Design the fitting that joins a drone's landing leg to the lever that raises it. Distances run down the leg from the lever's pivot. The lever ends in a flat tang 6 mm thick and 12 mm wide, reaching to 40 mm, with M3 cross holes at 25 and 35 mm parallel to the pivot. The leg is a carbon tube, 18 mm outside, starting at 47 mm and cross-drilled for a 3 mm pin at 88 mm. A hard landing bends the joint by 12 N m in the plane of swing. With the leg raised, the housing above leaves a radius of only 9.9 mm at 20 mm, growing to 13.2 mm at 44 mm. Yearly need: 100.

One end is a fork and the other a tube socket, both on one axis, so this is a lathe part with a little milling. I take 6061 hexagon bar, 22 mm across flats, and turn its corners down to 24 mm. The flats give the pin's cross hole a square start.

The tip tapers from 24 mm at 44 mm to 15 mm at 20 mm. A full-width tip would hit the housing when the leg comes up.

A 6.1 mm slot takes the tang. The two screws stand 10 mm apart, so 12 N m puts about 1.2 kN on each. Both cheeks hold the screw, which shares that over two shear planes, roughly 120 MPa. The heads sit in pockets with 3 mm of cheek beneath them, and the far cheek is tapped.

The tube's bore is 18.2 mm, leaving room for epoxy, and 47 mm deep, over two and a half diameters. The 3 mm cross pin backs up the bond.

CAD program (CadQuery, mm):

```python
"""Leg socket. From hexagon bar, with its corners turned off."""

import math

import cadquery as cq

BOND_GAP = 0.2
LEG_D = 18
SLIDE_PLAY = 0.1
TANG, TANG_T, TANG_SCREWS = 40, 6, (25, 35)  # measured down the leg
SOCKET_D, SOCKET_TIP_D, SOCKET_START, SOCKET_CONE, SOCKET_FLOOR, SOCKET_END, SOCKET_PIN, SOCKET_PIN_D = 24, 15, 20, 44, 47, 94, 88, 3
SOCKET_FLATS = 22

SOCKET_PROFILE = [(0, SOCKET_START), (SOCKET_TIP_D / 2, SOCKET_START), (SOCKET_D / 2, SOCKET_CONE), (SOCKET_D / 2, SOCKET_END - 0.6), (SOCKET_D / 2 - 0.6, SOCKET_END),
                  (LEG_D / 2 + 0.5, SOCKET_END), ((LEG_D + BOND_GAP) / 2, SOCKET_END - 0.5), ((LEG_D + BOND_GAP) / 2, SOCKET_FLOOR), (0, SOCKET_FLOOR)]
TANG_SEAT = 6

socket = (
    cq.Workplane("XZ")
    .polyline(SOCKET_PROFILE)
    .close()
    .revolve(360, (0, 0, 0), (0, 1, 0))
    .intersect(cq.Workplane("XY").polygon(6, SOCKET_FLATS / math.cos(math.pi / 6)).extrude(SOCKET_END))
    .cut(cq.Workplane("XY").box(30, TANG_T + SLIDE_PLAY, TANG + 0.5, centered=(True, True, False)))
)

screws = [(s, 0) for s in TANG_SCREWS]
socket = (
    socket.copyWorkplane(cq.Workplane("ZX", origin=(0, SOCKET_D / 2, 0)))
    .pushPoints(screws)
    .hole(6, SOCKET_D / 2 - TANG_SEAT)
    .pushPoints(screws)
    .hole(3.1, SOCKET_D / 2)
    .pushPoints(screws)
    .hole(3, SOCKET_D)
    .pushPoints([(SOCKET_PIN, 0)])
    .hole(SOCKET_PIN_D)
)

result = socket
```
